A steel cover band, 17 × 0.15 mm, lies still on a profile while a carriage passes under it. This part lifts the band into the carriage at one end and lays it down at the other: six per axis, 1,800 a year, at up to 5 m/s.

Datum: carriage end face x = 0, inward negative; z = 0 is the band's underside on the profile, in a recess 17.6 wide.

- Inside the carriage the band runs level at z 8.3, from x −37 on. Bends R80 or more.
- Carriage tunnel: 26 wide, z 7.8 to 13.8. Below it an opening, 23 wide, from z 2.8 up and 38 deep. Other parts begin at x −41.
- Outside stands a 15 mm wiper plate, underside z 2.8. A pocket in it, 24.4 wide, reaches x 5.1 and z 5.5; 3 mm of felt lies between it and the carriage, beside your part.

The band may be slack and must not touch metal.

The band slides over this part all day, so it is moulded in acetal. Two R80 bends lift the band by 8.3 mm over 51 mm of length.

Four surfaces guide it between two cheeks 17.6 mm apart. A nose, 17 mm wide, keeps the band down under the wiper plate, where the rise starts; a shoe just inside the carriage holds the band down; a 15 mm ramp carries it up; and a keeper at the inner end turns it level, so that a slack band cannot arch against the metal. The surfaces above the band leave it 0.15 mm of room.

Rails 25.6 mm wide and 40 mm long slide into the tunnel with 0.2 mm a side, and end 1 mm before the next part. Chamfers lead them in. Two ears, 2 mm thick, lie between the felt and the wiper plate's pocket, so the plate holds the slider without screws. The cheeks have draft for the mould.

The model, in FreeCAD:

```python
"""Band slider. Between two cheeks a shoe holds the band down, a ramp carries it up and a keeper turns it level; the carriage ends at x = 0.

Heights count from the profile's underside: the brief's z = 0 lies at BAND_Z, 79.7. BAND_LIFT_X counts from the carriage's middle, at x = -91.
"""

import math
import FreeCAD as App
import Part
from FreeCAD import Vector

HEIGHT = 80
RECESS_W = 17.6
RECESS_DEEP = 0.3
CAR_L = 182
CAR_Z = 82.5
CAR_TOP = 106
TUNNEL_W, TUNNEL_H, TUNNEL_Z, OPENING = 26, 6, 90.5, 23  # the bands' way through the carriage
DRAFT = 0.8
SEAL_T = 3
BAND_W, BAND_L = 17, 424
BAND_T = 0.15
BAND_Z, BAND_TOP_Z = HEIGHT - RECESS_DEEP, 88  # its underside on the profile and in the carriage
BAND_LIFT_X, BAND_R, BAND_PLAY = 105, 80, 0.15  # where it starts to rise, its bends, and the room over it
BAND_ANGLE = math.acos(1 - (BAND_TOP_Z - BAND_Z) / (2 * BAND_R))
PLAY = 0.2  # a side, between sliding sections
RAIL_Z = TUNNEL_Z - TUNNEL_H / 2 + PLAY
RAIL_L, SLIDER_L, SLIDER_Z, KEEPER_L, KEEPER_TOP, RAMP_L = 40, 32, 84, 4, 90.5, 15
SHOE_L, SHOE_TOP, NOSE_L, EAR_W, EAR_T = 10, 85, 15, 24, 2
SLIDER_LEAD = 1  # chamfers that lead it into the carriage


def band_side(above, to_z):
    """What lies between the height to_z and the band's underside, raised by `above`."""
    hollow_r, crest_r = BAND_R - above, BAND_R + above
    middle_x = -CAR_L / 2
    end_x = middle_x + BAND_L / 2
    lift_x = middle_x + BAND_LIFT_X
    level_x = lift_x - 2 * BAND_R * math.sin(BAND_ANGLE)
    low_z, high_z = BAND_Z + above, BAND_TOP_Z + above
    y = -TUNNEL_W / 2

    def hollow(angle):
        return Vector(lift_x - hollow_r * math.sin(angle), y, low_z + hollow_r * (1 - math.cos(angle)))

    def crest(angle):
        return Vector(level_x + crest_r * math.sin(angle), y, high_z - crest_r * (1 - math.cos(angle)))

    lift, bend, level = hollow(0), hollow(BAND_ANGLE), crest(0)
    wire = Part.Wire([
        Part.makeLine(Vector(end_x, y, low_z), lift),
        Part.Arc(lift, hollow(BAND_ANGLE / 2), bend).toShape(),
        Part.Arc(bend, crest(BAND_ANGLE / 2), level).toShape(),
        Part.makeLine(level, Vector(middle_x, y, high_z)),
        Part.makeLine(Vector(middle_x, y, high_z), Vector(middle_x, y, to_z)),
        Part.makeLine(Vector(middle_x, y, to_z), Vector(end_x, y, to_z)),
        Part.makeLine(Vector(end_x, y, to_z), Vector(end_x, y, low_z)),
    ])
    return Part.Face(wire).extrude(Vector(0, TUNNEL_W, 0))


def section(length, width, amount):
    """A drafted sliding section from RAIL_Z, with its leading corners chamfered."""

    def outline(inset, z):
        back, front = inset - length, -inset
        side = width / 2 - PLAY - inset
        lead = SLIDER_LEAD - (2 - math.sqrt(2)) * inset
        return [
            Vector(front, -side, z),
            Vector(front, side, z),
            Vector(back + lead, side, z),
            Vector(back, side - lead, z),
            Vector(back, lead - side, z),
            Vector(back + lead, -side, z),
        ]

    wide = outline(0, RAIL_Z)
    narrow = outline(abs(amount) * math.tan(math.radians(DRAFT)), RAIL_Z + amount)
    low, high = (wide, narrow) if amount > 0 else (narrow, wide)
    faces = [
        Part.Face(Part.makePolygon(low[::-1] + [low[-1]])),
        Part.Face(Part.makePolygon(high + [high[0]])),
    ]
    for i in range(len(low)):
        j = (i + 1) % len(low)
        faces.append(Part.Face(Part.makePolygon([low[i], low[j], high[j], high[i], low[i]])))
    return Part.Solid(Part.Shell(faces))


neck = SEAL_T + EAR_T
slider = section(RAIL_L, TUNNEL_W, TUNNEL_H - 2 * PLAY).fuse(section(SLIDER_L, OPENING, SLIDER_Z - RAIL_Z))

recess_h = 2 * TUNNEL_H
recess_top = RECESS_W / 2 + recess_h * math.tan(math.radians(DRAFT))
recess = Part.Face(Part.makePolygon([
    Vector(-1.5 * SLIDER_L, -RECESS_W / 2, SLIDER_Z),
    Vector(-1.5 * SLIDER_L, RECESS_W / 2, SLIDER_Z),
    Vector(-1.5 * SLIDER_L, recess_top, SLIDER_Z + recess_h),
    Vector(-1.5 * SLIDER_L, -recess_top, SLIDER_Z + recess_h),
    Vector(-1.5 * SLIDER_L, -RECESS_W / 2, SLIDER_Z),
])).extrude(Vector(3 * SLIDER_L, 0, 0))
slider = slider.cut(recess)

ramp_x, ramp_h = 0.5 - SLIDER_L, TUNNEL_Z - SLIDER_Z
ramp_in = ramp_h / math.tan(math.radians(85))
ramp_y = RECESS_W / 2 + 0.5
ramp = Part.Face(Part.makePolygon([
    Vector(ramp_x, -ramp_y, SLIDER_Z),
    Vector(ramp_x + RAMP_L, -ramp_y, SLIDER_Z),
    Vector(ramp_x + RAMP_L - ramp_in, -ramp_y, TUNNEL_Z),
    Vector(ramp_x + ramp_in, -ramp_y, TUNNEL_Z),
    Vector(ramp_x, -ramp_y, SLIDER_Z),
])).extrude(Vector(0, 2 * ramp_y, 0))
slider = slider.fuse(ramp.cut(band_side(0, CAR_TOP)))

band_room = band_side(BAND_T + BAND_PLAY, 0)
for start, end, top, width in (
    (0.5 - RAIL_L, 0.5 - RAIL_L + KEEPER_L, KEEPER_TOP, RECESS_W + 1),
    (-SHOE_L, 0, SHOE_TOP, RECESS_W + 1),
    (0, neck, SHOE_TOP, RECESS_W),
    (neck, NOSE_L, CAR_Z - PLAY, BAND_W),
):  # keeper, shoe, neck and nose
    block = Part.makeBox(end - start, width, top - BAND_Z, Vector(start, -width / 2, BAND_Z))
    slider = slider.fuse(block.cut(band_room))

ear_h = SHOE_TOP - CAR_Z - 0.5
ears = Part.makeBox(EAR_T, EAR_W, ear_h, Vector(neck - EAR_T, -EAR_W / 2, SHOE_TOP - ear_h))
slider = slider.fuse(ears)  # its ears lie between the felt and the wiper plate

result = slider.removeSplitter()
Part.show(result)
```
